Inside every small roller of a mecanum wheel, a hard sleeve has to turn on a fixed steel pin and carry a soft tread; with 36 rollers on a robot, that makes 144,000 a year. The pin is 1.5 mm across and runs between two hub faces 21.5 mm apart, and the tread, 9 mm across at its middle and 20.6 long, is centred between them and must not rub on the hub or creep along the sleeve. A hand leaning on the robot puts up to 44 N on one roller, and in sideways driving it spins at up to about 1,800 rpm, indoors and unsealed.

Ball bearings in 144,000 rollers a year would cost more than a sliding speed of 0.14 m/s on the pin warrants, so the sleeve is its own bearing. PA6 runs on steel and helps to spread the load along the pin: 44 N evenly over 21 × 1.5 mm is 1.4 MPa. The bore is 1.7 mm, 0.2 mm over the pin, with a small chamfer at each end.

At 21 mm long it keeps 0.25 mm from each hub face and stands 0.2 mm out of the tread at both ends, so hard plastic touches the hub and the tread doesn't rub.

Outside it swells from 3.6 mm at the ends to 4 mm in the middle. That belly stops the tread from sliding off, and it is also where the mould parts, so both halves release freely. A pin from each half forms the bore. For 144,000 a year the mould has 16 cavities.

CAD program (FreeCAD, mm):

```python
"""Roller core."""

import FreeCAD as App
import Part
from FreeCAD import Vector

PLAY = 0.2  # bore over pin, on the diameter
ROLLER_L = 21
CORE_D = 4
CORE_END_D = 3.6
PIN_D = 1.5
PIN_CHAMFER = 0.2


def make_roller_core():
    """A hard sleeve that runs on the pin; its belly keeps the tread from sliding off."""
    end, bore = ROLLER_L / 2, (PIN_D + PLAY) / 2
    points = [
        Vector(bore, 0, PIN_CHAMFER - end),
        Vector(bore + PIN_CHAMFER, 0, -end),
        Vector(CORE_END_D / 2, 0, -end),
        Vector(CORE_D / 2, 0, 0),
        Vector(CORE_END_D / 2, 0, end),
        Vector(bore + PIN_CHAMFER, 0, end),
        Vector(bore, 0, end - PIN_CHAMFER),
    ]
    profile = Part.Face(Part.makePolygon(points + points[:1]))
    return profile.revolve(Vector(0, 0, 0), Vector(0, 0, 1), 360)


result = make_roller_core()
Part.show(result)
```
